The door of a benchtop centrifuge slides rearward on two rails. This part joins the rails' rear ends, stops the door there and helps to hold it open.

- The rails are 18 mm high and lie 129 to 159 mm to each side of the middle. Their last 248 mm is unsupported. Each end face has an M5 thread, 10 mm deep, 148 mm from the middle at half height.
- The door's flat steel flange arrives square to the rails. It meets two rubber buffers, 10 mm in diameter and 3 mm thick, glued to this part 120 mm to each side.
- A disc magnet, 15 x 1 mm, is glued on 45 mm to the right. It has to pull the flange across the 2 mm that the buffers leave.
- A hand may drive the door against the stop with 150 N.
- The machine's rear panel is 7.5 mm behind the rails' ends.
- Production is 400 a year, for indoor use.

Only 7.5 mm is free behind the rails, so the stop is a flat strip with sunk screws. I laser cut it from 6 mm S355 and zinc plate it. That leaves 1.5 mm to the rear panel, too little for any raised screw head, so both 5.5 mm holes are countersunk for M5.

The strip is 318 mm long and 18 mm high, the same as the rails across their outer faces. Screwed to both, it keeps their free ends at the right distance.

Each buffer sits 28 mm inside its screw. A 150 N push therefore bends the strip with 75 × 28 = 2,100 N mm, or 2,100 / (18 × 6² / 6) = 19 MPa, far below the steel's 355 MPa yield.

Steel also serves the magnet. It closes the field behind the disc, so more of the pull reaches the door's flange than with an aluminium or plastic strip.

The model, in build123d:

```python
"""Stop bar, lying on its countersunk rear face: x runs to the right from the middle, y up from half height, z forward to the rails."""

from collections import namedtuple
from build123d import *

PLATE = (318, 292)
RAIL_X = 129
RAIL_H = 18
STOP_T = 6
STOP_SCREW_X = RAIL_X + 19
UP = (0, 0, 1)
ON = (Align.CENTER, Align.CENTER, Align.MIN)
SUNK_HEAD = 11.2  # ISO 10642 M5
Holes = namedtuple("Holes", "at along d depth tap ream sink", defaults=(0, False, 0))  # tap: the thread's pitch; sink: the countersink's diameter


def facing(at, way):
    return Plane(at, z_dir=way).location


def drill(*groups):
    """Drilled holes; a tapped one is plain at its major diameter, over a pilot three pitches deeper."""
    for h in groups:
        with Locations(*[facing(at, h.along) for at in h.at]):
            Cylinder(h.d / 2, h.depth, align=ON, mode=Mode.SUBTRACT)
            if h.tap:
                Cylinder((h.d - h.tap) / 2, h.depth + 3 * h.tap, align=ON, mode=Mode.SUBTRACT)
            if h.sink:
                Cone(h.sink / 2, 0, h.sink / 2, align=ON, mode=Mode.SUBTRACT)


STOP_HOLES = [Holes([(x, 0, 0) for x in (-STOP_SCREW_X, STOP_SCREW_X)], UP, 5.5, STOP_T, sink=SUNK_HEAD)]
length = PLATE[0]
height = RAIL_H
thickness = STOP_T
holes = STOP_HOLES

with BuildPart() as p:
    with BuildSketch():
        RectangleRounded(length, height, 2)
    extrude(amount=thickness)
    drill(*holes)

result = p.part
```
